One of two short pins on which a robot's forearm hangs. It stays fixed in the forearm while the link swings about 100° on it.

- Datum: y = 0 at the outer end of the bearing gap, y inward along the pin.
- Link: bronze bush, bore 30 and 29 long, centred between y = 0 and 30. At each end an O-ring 48 across needs a flat face to press on.
- Forearm boss: titanium, 56 across, y = 30 to 60, bore 22 with a 6 mm keyway.
- An electronics box begins at y = 76.
- Load: up to 5 kN across the pin, at the middle of the bush.
- The pin can be reached from outside; its outer end is exposed to rain and washing.
- Greased joint, 80 a year.

The pin is held at one end only, so the boss has to grip it without play. A 22 mm spigot fills the boss, and a thin M20 × 1.5 nut draws the 30 mm journal's shoulder hard onto the boss's face. A thin nut is needed because the pin has to end before the box. It ends at y = 71.5.

5 kN at 15 mm from the boss gives 75 N m. Even if the spigot took it alone, that is 75,000 / 1,045 = 72 MPa. About 30 kN of nut tension keeps the shoulder shut, and puts 123 MPa in the 17.6 mm thread relief.

A 6 × 6 × 20 key stops rotation. Its seat starts 4 mm inside the boss, so the section at the mouth stays whole.

The outer end is a domed cap 60 across. Its flat underside closes the joint and presses the outer O-ring. Stainless 303 turns easily, and the exposed cap needs no coating.

The model, in build123d:

```python
"""Elbow pin. z = 0 is the brief's y = 0, under the cap; z runs outward, so y = -z."""

import math
from build123d import *

X, Y, Z = Vector(1, 0, 0), Vector(0, 1, 0), Vector(0, 0, 1)
EDGE, LEAD = -0.5, -1  # third number of a corner: a radius, or a chamfer if negative
SLIP = 0.03
PRESSED_RUN = 0.1  # a journal in a pressed bush, whose bore closes by 0.03
FORK = 30
PIVOT_D = 30
PIVOT_CAP = (60, 8, 4)
SPIGOT_D, SPIGOT_L, SPIGOT_NUT, SPIGOT_KEY = 22, 30, (20, 30, 10), (6, 6, 20)  # of the elbow pins; nut: thread, flats, height


def at(x=0, y=0, z=0, way=Z, toward=None):
    """A place whose z axis points along way."""
    return Plane((x, y, z), x_dir=toward or (Y if abs(way.X) > 0.9 else X), z_dir=way).location


def outline(corners):
    """A face through corners (x, y), (x, y, radius) or (x, y, -chamfer)."""
    spots, edges, ends = [Vector(*c[:2]) for c in corners], [], []
    for k, (p, c) in enumerate(zip(spots, corners)):
        size = c[2] if len(c) > 2 else 0
        a, b = (spots[k - 1] - p).normalized(), (spots[(k + 1) % len(spots)] - p).normalized()
        half = math.radians(a.get_angle(b)) / 2
        reach = size / math.tan(half) if size > 0 else -size
        ends.append((p + a * reach, p + (a + b).normalized() * (size / math.sin(half) - size) if size > 0 else None, p + b * reach))
    for (start, crown, end), (following, _, _) in zip(ends, ends[1:] + ends[:1]):
        if (end - start).length > 1e-6:
            edges.append(Edge.make_line(start, end) if crown is None else Edge.make_three_point_arc(start, crown, end))
        if (following - end).length > 1e-6:
            edges.append(Edge.make_line(end, following))
    face = Face(Wire(edges))
    return face if face.normal_at().Z > 0 else outline(corners[::-1])


def section(corners):
    """Half the section of a turned piece, as (radius, z)."""
    return Plane.XZ * outline(corners)


def both_sides(half):
    """An outline that is symmetric about x, from its half."""
    return [(c[0], -c[1], *c[2:]) for c in half] + half[::-1]


def key_floor(shaft, key):
    return shaft / 2 - key[1] / 2 - 0.5


def keyseat(shaft, key, z):
    slot = outline([(x, y, key[0] / 2) for x, y in both_sides([(-key[2] / 2, key[0] / 2), (key[2] / 2, key[0] / 2)])])
    extrude(at(key_floor(shaft, key), 0, z, X, Z) * slot, key[1], mode=Mode.SUBTRACT)


def capped_pin(shank):
    """shank: its section from the end to the journal; the domed cap stands on z = 0."""
    (d, t, dome), r = PIVOT_CAP, (PIVOT_D - PRESSED_RUN) / 2
    with BuildPart() as part:
        revolve(section([*shank, (r, 0), (d / 2, 0), (d / 2, t - dome, 2), (d / 4, t, 40), (0, t)]))
    return part.part


SPIGOT_KEY_Z, SPIGOT_RELIEF = -FORK - SPIGOT_L / 2 + 1, (-FORK - SPIGOT_L - 1, -FORK - SPIGOT_L + 2)

spigot, thread, (low, high), end = (SPIGOT_D - SLIP) / 2, SPIGOT_NUT[0] / 2, SPIGOT_RELIEF, -FORK - SPIGOT_L - SPIGOT_NUT[2] - 1.5
with BuildPart() as part:
    add(capped_pin([(0, end), (thread, end, LEAD), (thread, low), (thread - 1.2, low), (thread - 1.2, high), (spigot, high, EDGE), (spigot, -FORK),
                    ((PIVOT_D - PRESSED_RUN) / 2, -FORK, -0.3)]))
    keyseat(SPIGOT_D, SPIGOT_KEY, SPIGOT_KEY_Z)

result = part.part
```
